Rack coolant hose needs an outer layer that protects its textile braid and gives the hose clamps a seat. 500,000 pieces are needed a year.

1. The braid's outside diameter is 10.0 mm. The layer must bond to it and, through its open windows, to the uncured EPDM tube beneath.
2. Ear clamps at both ends close on 10.5 to 13.5 mm and need an even, round seat.
3. The material must meet UL 94 V-0 and work at 5 to 65 °C. Coolant does not touch it.
4. The hose is tied for delivery along this centreline, from the first end; brackets give the roll of each bend plane from a reference carried along without twist. Straight 57 mm; 42° at R70 (0°); straight 18 mm; 89° at R46 and 180° at R68 (−18°); straight 18 mm; 122° at R39 (−7°); 33° at R100 (−81°); straight 30 mm.

I set the outside at 12 mm, the middle of the clamp range, so there is 1.5 mm of diameter to spare either way before the hose is fitted. Over the 10.0 mm braid that gives an even 1.0 mm wall.

Peroxide-cured EPDM can cure together with the tube under the braid, so the two join through the windows. Alumina trihydrate in the compound gives off water when heated, to reach V-0; a test has to confirm it. Since no coolant reaches this layer, the filler does no harm here.

The layer is extruded over the braided tube as one constant ring. That leaves no parting line under a clamp. The wall must stay concentric within 0.3 mm, or the clamp would press unevenly.

In the tightest arc of the knot the outer surface stretches by 6 / 39 = 15%, which rubber takes easily. Both ends are cut square, 600 mm apart along the centreline.

CAD program (FreeCAD, mm):

```python
"""Cover."""

import FreeCAD as App
import Part
from FreeCAD import Vector
from math import degrees, radians

COVER_BORE = 10.0  # the cover lies on the braid; its rubber that strikes through the mesh to the tube is not drawn
OUTSIDE_D = 12.0
LEAD, TAIL = 57, 30  # the free ends spring straight
CROSSING = 1.5 * OUTSIDE_D
CURVES = [  # the straight before it, the roll of its plane about the hose, its arcs as (angle, radius)
    (LEAD, 0, [(42, 70)]),  # over the loop and down through it
    (CROSSING, -18, [(89, 46), (180, 68)]),  # under the last strand, over its end, and round the front in one sweep
    (CROSSING, -7, [(122, 39)]),  # under the raised end and up round the right side
    (0, -81, [(33, 100)]),  # over the first strand and down to the table
]
RUNS = []  # (length, roll, radius), a straight having no radius
for straight, roll, arcs in CURVES + [(TAIL, 0, [])]:
    RUNS += [(straight, roll, None)] if straight else []
    RUNS += [(radians(angle) * radius, roll, radius) for angle, radius in arcs]
STATIONS = [0]
for length, _, _ in RUNS:
    STATIONS.append(STATIONS[-1] + length)


def move(x, y, z=0):
    return App.Placement(Vector(x, y, z), App.Rotation())


def turn(axis, angle):
    return App.Placement(Vector(0, 0, 0), App.Rotation(axis, angle))


X, Y, Z = Vector(1, 0, 0), Vector(0, 1, 0), Vector(0, 0, 1)
START = move(72, -32, 22.6) * turn(X, -16.3) * turn(Y, 9.2) * turn(Z, 119)


def section_at(s):
    """The plane across the hose, s mm from its first end; it follows the knot without twist."""
    place = START
    for length, roll, radius in RUNS:
        run = min(s, length)
        if radius:
            bend = move(0, radius) * turn(Z, degrees(run / radius)) * move(0, -radius)
            place = place * turn(X, roll) * bend * turn(X, -roll)
        else:
            place = place * move(run, 0)
        s -= run
    return place * turn(Y, 90)


inside_d = COVER_BORE
outside_d = OUTSIDE_D

edges = []
for a, b, (_, _, radius) in zip(STATIONS, STATIONS[1:], RUNS):
    first, middle, last = (section_at(s).Base for s in (a, (a + b) / 2, b))
    if radius:
        edges.append(Part.Arc(first, middle, last).toShape())
    else:
        edges.append(Part.LineSegment(first, last).toShape())
axis = Part.Wire(edges)


def sweep(diameter):
    plane = section_at(0)
    circle = Part.makeCircle(diameter / 2, plane.Base, plane.Rotation.multVec(Z))
    return axis.makePipeShell([Part.Wire([circle])], True, False)


layer = sweep(outside_d).cut(sweep(inside_d))

result = layer
Part.show(result)
```
